A pallet stacker crane has a 12 m mast standing on a low, wide bottom beam. This part joins the two; the mast must come off again for transport.

Datum: beam centre line, mast front face, beam top; y runs to the rear.
- The beam is a box 406 mm wide with a 19 mm wall and corners of 38 mm radius.
- The mast's foot plate is 560 wide, 25.4 thick and runs from y = −60 to 760. It has clearance holes for sixteen M24 bolts at x = ±235, y = 0 to 700 in steps of 100.
- Two 20 mm dowels at (100, −30) and (−100, 730) locate the foot.
- The lift carriage passes behind, with its front face at y = 780.
- Worst load, on hitting an end buffer: 56 kN down with 85 kN m fore and aft.
- Dry hall; 40 a year.

The seat has to spread the mast's moment into the beam and hold bolts that stand 32 mm outside the beam's sides. A plate of S355, 560 × 820 × 38.1 mm, is cut to outline, drilled and tapped, then welded to the beam. It matches the foot plate and ends 20 mm short of the carriage.

The sixteen M24 holes are tapped, so the mast is bolted down from above with no nuts to hold underneath. A 60 mm bolt leaves 34.6 mm of thread in the plate, 1.4 diameters.

The outermost bolt carries 85 kN m × 350 / 840,000 mm² = 35 kN. The beam's rounded corners leave that bolt 70 mm from flat support, which makes 2.5 kN m. A 100 mm strip of this plate has a modulus of 24,200 mm³, so it sees about 100 MPa. The dowel holes go straight through.

CAD program (build123d, mm):

```python
"""Mast seat."""

from build123d import *

T38 = 38.1
MAST_D = 700
FOOT_W, FOOT_LIP, FOOT_BOLT_X, FOOT_BOLT_PITCH = 560, 60, 235, 100
FOOT_BOLTS = [(x, FOOT_BOLT_PITCH * k) for x in (-FOOT_BOLT_X, FOOT_BOLT_X) for k in range(8)]
DOWELS = [(100, -30), (-100, 730)]
DOWEL_D = 20
Z = Vector(0, 0, 1)
CUT = Mode.SUBTRACT


def both(size):
    return (-size, size)


def block(x, y, z, mode=Mode.ADD):
    """A box; each size is (from, to), or a width about the origin."""
    spans = [s if isinstance(s, tuple) else both(s / 2) for s in (x, y, z)]
    with Locations(tuple(sum(s) / 2 for s in spans)):
        Box(*[abs(b - a) for a, b in spans], mode=mode)


def bosses(diameter, points, way, length, mode=Mode.ADD):
    with Locations(*[Plane(origin=p, z_dir=way) for p in points]):
        Cylinder(diameter / 2, length, align=(Align.CENTER, Align.CENTER, Align.MIN), mode=mode)


def holes(diameter, points, way, depth):
    bosses(diameter, points, way, depth, CUT)


with BuildPart() as p:
    block(FOOT_W, (-FOOT_LIP, MAST_D + FOOT_LIP), (0, T38))
    holes(24, FOOT_BOLTS, Z, T38)
    holes(DOWEL_D, DOWELS, Z, T38)

result = p.part
```
